Two 20 mm square cross bars join the side frames at the tail of a delivery robot, one centred 300 mm above the floor and the other 460 mm. Each is held by one screw at either end. When somebody pushes the robot's mast sideways with 100 N, the bars are driven in opposite directions along their length, with up to 440 N, and the frame racks. This part must stop that.

The bars' front faces are flush, with M4 threads at the middle and 105 mm to either side. A plastic cargo bin stands 6 mm in front of those faces and must not be touched, screw heads included. Dry indoor use; 30 a year.

Bars that slide against each other are best tied by a plate in shear. A flat sheet of aluminium 5052-H32 across both faces does it, laser cut, with no bends.

The sheet is 240 × 180 mm, so it covers both bars to their outer edges, and has three 4.5 mm holes along each. I leave a 90 mm hole in the middle, which saves 34 g. The narrowest section is then 150 × 2 = 300 mm², and 440 N puts only 1.5 MPa on it. Strength doesn't set the thickness; 2 mm keeps the sheet from buckling easily and stays flat in handling.

The bin limits the rest. Sheet and button heads together stand 2 + 2.2 = 4.2 mm off the bars, which leaves 1.8 mm. Cap heads of 4 mm would touch.

CAD program (build123d, mm):

```python
"""Bulkhead. Joins the two rear cross bars, so that a push on the mast can't rack the frame.
Drawn lying flat: x runs across the robot from its middle, y is the height above the floor, and the bars' front faces lie at z = 0."""

from build123d import *

LID_FOOT = (-356, 492)
DECK_T = 2
TRAY_Z = 547
TRAY_SCREWS = [(-106, -65), (-106, 65)]
CLEAR = {2: 2.4, 2.5: 2.9, 3: 3.4, 4: 4.5, 5: 5.5, 6: 6.6, 8: 9}
BAR, BARS = 20, [(TRAY_SCREWS[0][0], TRAY_Z - DECK_T - 10), (LID_FOOT[0], 460), (LID_FOOT[0], 300)]
BULKHEAD_T, BULKHEAD_HALF, BULKHEAD_SCREWS = 2, 120, (-105, 0, 105)
UNDER = (Align.CENTER, Align.CENTER, Align.MAX)


def holes(places, d, depth, mode=Mode.SUBTRACT):
    """Holes that run down from each place."""
    with Locations(*places):
        Cylinder(d / 2, depth, align=UNDER, mode=mode)


def plate(shape, t, clear=(), tapped=()):
    """A flat plate with (diameter, places) holes and (thread, places) holes."""
    with BuildPart() as part:
        extrude(shape, amount=t, dir=(0, 0, 1))
        for d, places in (*clear, *tapped):
            holes([(x, y, t) for x, y in places], d, t)
    return part.part


def bulkhead_screws():
    return [(y, z) for y in BULKHEAD_SCREWS for _, z in BARS[1:]]


(_, high), (_, low) = BARS[1:]
with BuildSketch() as shape, Locations((0, (high + low) / 2)):
    RectangleRounded(2 * BULKHEAD_HALF, high - low + BAR, 6)
    Circle(45, mode=Mode.SUBTRACT)

result = plate(shape.sketch, BULKHEAD_T, [(CLEAR[4], bulkhead_screws())])
```
